This base carries everything in a 1U rack router; 3,000 a year, -40 to 65 °C. Zero is case centre, front face, underside (mm).
- Envelope 440 × 300 × 43.5.
- Cover: 1 mm skirts flush at 440 wide, ending at z 21.5; top's underside z 42.5.
- Front panel: right of x -80.3, to y 11.5; M3 screws from below, y 16.5, x -26/29/84/139/194.
- Supply openings: x -205.3 to -150.2, -142.8 to -87.7.
- Earth lug: bare contact, M5, x -213.5, z 14.6/30.5; a block behind takes its pull.
- Posts, 4.2 shank (y:x): 30:-55/160, 33:209, 45:-55, 82:-73/8/81/148, 109.5:-68.5/18.5, 118:46/134, 130:209, 150.5:-68.5, 182:46/134, 226.5:-68.5/18.5, 242:60/209, 243:-203/-146.5, 259:-41/28/112/186, 262:-60.
- Flush 2.4 rivets: y 50/115/210, x -209.9/-147.4/-84.9; y 293, x -146.5/-61/-9/43/95/147; sides, y 278/294.5, z 9.
- Ear nuts, 5.4 shank: sides, y 21.5/41.5/162/182/286, z 6.6/36.4. The rear lower pair sits in the rear wall's flanges.

Nearly everything here is a hole pattern in a tray, so I fold it from one blank of 1 mm galvanised steel. Laser cutting needs no dedicated tool at 3,000 a year. Powder coat covers it, with the earth contact and the laps with the cover, front panel and rear wall masked to bare zinc, so that those pieces are earthed through this one.

The cover's skirts must end flush, so each side steps in by its own thickness. The step runs 4.7 mm, up to z 21.3, which leaves a 0.2 mm seam below the skirt. Above it the sides rise to z 41.7, clear of the cover's top.

At the front, three posts are folded up from the floor around the two supply openings. They are 42.3 mm high. The left one is 12.9 mm wide and carries the earth lug's two 5.5 mm clearance holes. Right of the bays the floor and side stop at y 11.7, where the panel takes over.

Rivet and lap-screw holes are countersunk from outside, so nothing adds to the envelope. Posts and ear nuts are clinched into plain round holes; at the rear lower pair the holes only let the ear screws through.

The part in FreeCAD (millimetres):

```python
"""Base pan."""

import FreeCAD as App
import Part
from FreeCAD import Vector
from math import radians, tan

WIDTH, DEPTH, HEIGHT = 440, 300, 43.5  # EIA-310, 1U
T, R = 1, 0.8  # sheet, inside radius
SIDE, FOLD, SEAM = WIDTH / 2, T + R, 0.2
JOGGLE = T / tan(radians(12))
SKIRT_Z = 21.5
PANEL_X = -80.3
PANEL_Y = 11.5
LAP_SCREWS = [(84 + 55 * i, 16.5) for i in range(-2, 3)]
EAR_Y, EAR_Z = (21.5, 41.5, 162, 182, 286), (6.6, 36.4)
SIDE_RIVETS = [(278, 9), (294.5, 9)]
EARTH_X = -213.5
EARTH_Z = (14.6, 30.5)
EARTH_HOLE = 5.5
CLINCH = {3: (4.2, 6.3, 1.5), 4: (5.4, 7.9, 2)}  # shank, body, height
CLEAR, SUNK_HEAD = 3.4, 4.6  # M3
RIVET_HOLE = 2.5
RIVET_HEAD = 3.7
SUPPLY_W = 54.5
BAY_PITCH, BAY_PLAY = 62.5, 0.3
BAY_X = [-205 + BAY_PITCH * i for i in range(3)]
WALL_X = [x - BAY_PLAY for x in BAY_X]
WALL_W = BAY_PITCH - SUPPLY_W - 2 * BAY_PLAY
WALL_HOLE = -4.6
WALL_RIVET_Y = (50, 115, 210)
WALL_RIVETS = [(x + WALL_HOLE, y) for x in WALL_X for y in WALL_RIVET_Y]
TAG_X = -55
TAG_POSTS = [(TAG_X, 30), (TAG_X, 45)]
BOARD_SCREWS = [(-73, 82), (8, 82), (81, 82), (148, 82), (160, 30), (209, 33), (209, 130),
                (209, 242), (60, 242), (-60, 262), (-146.5, 243), (-203, 243)]
CHIP_AT = (90, 150)
MODULE_AT = (-25, 168)
MODULE_SIZE = (95, 125)
MODULE_HOLES = [(i * (MODULE_SIZE[0] / 2 - 4), j * (MODULE_SIZE[1] / 2 - 4)) for i in (-1, 1) for j in (-1, 1)]
MODULE_HOLES += [(4 - MODULE_SIZE[0] / 2, MODULE_SIZE[1] / 2 - 80)]
MODULE_SCREWS = [(MODULE_AT[0] + x, MODULE_AT[1] + y) for x, y in MODULE_HOLES]
FIN_PITCH = 5.5
SWITCH_SINK = (8, 80, 24)
FAN_PITCH = 52
FAN_X = [-35 + FAN_PITCH * i for i in range(5)]
FAN_BOARD_Y = 259
FAN_BOARD_SCREWS = [(x, FAN_BOARD_Y) for x in (-41, 28, 112, 186)]
REAR_X = [WALL_X[1] - WALL_W / 2] + [x - FAN_PITCH / 2 for x in FAN_X]
REAR_RIVETS = [(x, DEPTH - 7) for x in REAR_X]


def both_sides(points):
    """A right half and its mirror image as one run of points."""
    return points + [(-x, y) for x, y in reversed(points)]


def folded(middle_line, t=T, r=R):
    """The section of folded sheet about its middle line."""
    points = [Vector(x, y, 0) for x, y in middle_line]
    normals = [Vector(0, 0, 1).cross((b - a).normalize()) for a, b in zip(points, points[1:])]
    edges = []
    for offset in (t / 2, -t / 2):
        start = points[0] + normals[0] * offset
        for p, a, b in zip(points[1:-1], normals, normals[1:]):
            bend = r + t / 2 if a.cross(b).z > 0 else -r - t / 2
            centre = p + (a + b) * (bend / (1 + a.dot(b)))
            first, middle, last = [centre + n * (offset - bend) for n in (a, (a + b).normalize(), b)]
            edges += [Part.makeLine(start, first), Part.Arc(first, middle, last).toShape()]
            start = last
        edges.append(Part.makeLine(start, points[-1] + normals[-1] * offset))
    for p, n in ((points[0], normals[0]), (points[-1], normals[-1])):
        edges.append(Part.makeLine(p - n * (t / 2), p + n * (t / 2)))
    return Part.Face(Part.Wire(Part.sortEdges(edges)[0]))


def holes(places, into, diameter, depth=T):
    return [Part.makeCylinder(diameter / 2, depth, place, into) for place in places]


def sunk_holes(places, into, diameter, head):
    """Holes with a 90 degree countersink."""
    sinks = [Part.makeCone(head / 2, diameter / 2, (head - diameter) / 2, place, into) for place in places]
    return [hole.fuse(sink) for hole, sink in zip(holes(places, into, diameter), sinks)]


def underneath(places):
    """Places on the bottom plane."""
    return [Vector(x, y, 0) for x, y in places]


def sink_holes(sink, at=(0, 0)):
    lane, length, _ = sink
    return [(at[0] + i * lane * FIN_PITCH, at[1] + j * (length / 2 - 8)) for i in (-1, 1) for j in (-1, 1)]


SINK_SCREWS = sink_holes(SWITCH_SINK, CHIP_AT)
STANDOFFS = BOARD_SCREWS + MODULE_SCREWS + SINK_SCREWS

wall, step = SIDE - T / 2, SKIRT_Z - SEAM
section = folded(both_sides([(wall - T, HEIGHT - FOLD), (wall - T, step), (wall, step - JOGGLE), (wall, T / 2)]))
section.Placement = App.Placement(Vector(0, DEPTH, 0), App.Rotation(Vector(1, 0, 0), 90))
pan = section.extrude(Vector(0, FOLD - DEPTH, 0))
pan = pan.cut(Part.makeBox(SIDE - PANEL_X + SEAM, PANEL_Y + SEAM, HEIGHT, Vector(PANEL_X - SEAM, 0, 0)))

# posts beside the bays
post = folded([(T / 2, HEIGHT - T - SEAM), (T / 2, T / 2), (PANEL_Y, T / 2)])
posts = []
for left, right in [(FOLD - SIDE, WALL_X[0]), (WALL_X[1] - WALL_W, WALL_X[1]), (WALL_X[2] - WALL_W, PANEL_X - SEAM)]:
    # x to y, y to z
    post.Placement = App.Placement(Vector(left, 0, 0), App.Rotation(Vector(1, 1, 1), 120))
    posts.append(post.extrude(Vector(right - left, 0, 0)))
pan = pan.multiFuse(posts).removeSplitter()

cutters = holes([Vector(EARTH_X, 0, z) for z in EARTH_Z], Vector(0, 1, 0), EARTH_HOLE)

for side in (-1, 1):
    inward = Vector(-side, 0, 0)
    cutters += holes([Vector(side * SIDE, y, z) for y in EAR_Y for z in EAR_Z], inward, CLINCH[4][0], 2 * T)
    cutters += sunk_holes([Vector(side * SIDE, y, z) for y, z in SIDE_RIVETS], inward, RIVET_HOLE, RIVET_HEAD)

up = Vector(0, 0, 1)
cutters += holes(underneath(STANDOFFS + FAN_BOARD_SCREWS + TAG_POSTS), up, CLINCH[3][0])
cutters += sunk_holes(underneath(LAP_SCREWS), up, CLEAR, SUNK_HEAD)
cutters += sunk_holes(underneath(WALL_RIVETS + REAR_RIVETS), up, RIVET_HOLE, RIVET_HEAD)

result = pan.cut(cutters)
Part.show(result)
```
